This shaft carries one drive wheel of a patrol robot and takes its torque from a gearbox; all positions are measured outward from the inner face of the 28 mm thick arm that holds it. Two 6003 bearings (17 × 35 × 10 mm) sit at 2.3 to 12.3 and 18 to 28 mm, between the gearbox's pilot, which enters the arm by 2 mm, and a cap on the arm's outer face; the gearbox's hollow output, bored 14 mm with a 5 mm keyway, reaches inward from the arm to -60 mm, and the wheel's hub, bored 15 H7 with a 5 mm keyway, lies at 38 to 67 mm behind a 10 mm spacer with its tread centred at 50 mm. It turns at up to 100 rpm with 15 N m at peak and 270 N on the tread, the wheel has to come off outward, and four are made a year.

Bending is mild: 270 N acts 27 mm outside the outer bearing's middle, and 7.3 N m on 17 mm gives 15 MPa. Torque governs at the 14 mm end, where the keyway leaves an 11 mm core: 57 MPa at 15 N m. C45 bar is ample.

The shaft is turned from both ends, so the diameters step down from the middle. A 21 mm collar fills the 5.7 mm between the bearings, which are pressed on against it from either side. The 17 mm seat runs on to 37 mm, 1 mm short of the hub, so the spacer bridges the step and bears on the hub squarely.

The shaft ends at 66 mm, 1 mm inside the hub's face. A screw in the M6 end thread, 16 mm deep, thus clamps hub, spacer and bearing ring against the collar. Two milled keyways, 20 mm long and 3 mm deep, take standard keys.

The model, in build123d:

```python
"""Axle. The bearings are pressed on against the collar; gearbox and wheel slide on over their keys."""

import math
from build123d import *

def tan(degrees):
    return math.tan(math.radians(degrees))


X = Vector(1, 0, 0)
Z = Vector(0, 0, 1)
ARM_T = 28
AXLE_BEARING = (17, 35, 10)  # 6003: bore, outside, width
AXLE_FLOAT = 0.3  # end room of the two bearings between the gearbox's pilot and the cap
GEARBOX_PILOT = 2
GEARBOX_BORE = 14
HUB_BORE = 15
AXLE_IN = -56
AXLE_STEP = 37
AXLE_END = 66
KEY, KEY_L, KEYWAY_DEPTH, KEY_AT = 5, 20, 3, (-30, 52)  # DIN 6885 A


def tapped(d, start, way, depth):
    """A blind tapped hole; its core runs on past the thread and ends in the drill's point."""
    pitch = {3: 0.5, 4: 0.7, 5: 0.8, 6: 1}[d]
    core, run_on = (d - pitch) / 2, depth + 2.5 * pitch
    section = [(0, 0), (d / 2, 0), (d / 2, depth), (core, depth), (core, run_on), (0, run_on + core / tan(59))]
    plane = Plane(start, z_dir=way)
    revolve(plane * turned(section), Axis(start, way), mode=Mode.SUBTRACT)


def outline(points, radius=0, plane=Plane.XY, grow=0):
    """A polygon, grown or shrunk, with one radius at all corners or one for each."""
    with BuildSketch(plane) as sketch:
        Polygon(*(points := grown(points, grow)), align=None)
        for point, r in zip(points, radius if isinstance(radius, list) else [radius] * len(points)):
            if r:
                fillet(vertices().sort_by_distance((*point, 0))[0], r)
    return sketch.sketch


def shifted(points, by):
    """A polyline moved to its right by so much, corners kept sharp."""
    ways = [(Vector(*b) - Vector(*a)).normalized() for a, b in zip(points, points[1:])]
    sides = [Vector(way.Y, -way.X) for way in ways]
    moved = [Vector(*p) + (a + b) * (by / (1 + a.dot(b))) for p, a, b in zip(points, sides[:1] + sides, sides + sides[-1:])]
    return [(p.X, p.Y) for p in moved]


def grown(points, by):
    """An anticlockwise polygon with its sides moved outward."""
    return shifted([points[-1], *points, points[0]], by)[1:-1] if by else list(points)


def turned(points):
    """Half a section (radius, height), to revolve about Z."""
    return outline(points, plane=Plane.XZ)


AXLE_TAP = 16

drive, seat, collar, hub = GEARBOX_BORE / 2 - 0.01, AXLE_BEARING[0] / 2 + 0.005, 10.5, HUB_BORE / 2 - 0.01
step, first, second = 1 + AXLE_FLOAT, GEARBOX_PILOT + AXLE_FLOAT + AXLE_BEARING[2], ARM_T - AXLE_BEARING[2]
with BuildPart() as part:
    revolve(turned([(0, AXLE_IN), (drive - 1, AXLE_IN), (drive, AXLE_IN + 1), (drive, step), (seat - 0.5, step), (seat, step + 0.5), (seat, first), (collar, first),
                    (collar, second), (seat, second), (seat, AXLE_STEP - 0.5), (seat - 0.5, AXLE_STEP), (hub, AXLE_STEP),
                    (hub, AXLE_END - 1), (hub - 1, AXLE_END), (0, AXLE_END)]), Axis.Z)
    for d, z in zip((GEARBOX_BORE, HUB_BORE), KEY_AT):
        with BuildSketch(Plane((d / 2 - KEYWAY_DEPTH, 0, z), Z, X)):
            SlotOverall(KEY_L, KEY)
        extrude(amount=KEY, mode=Mode.SUBTRACT)
    tapped(6, (0, 0, AXLE_END), -Z, AXLE_TAP)

result = part.part
```
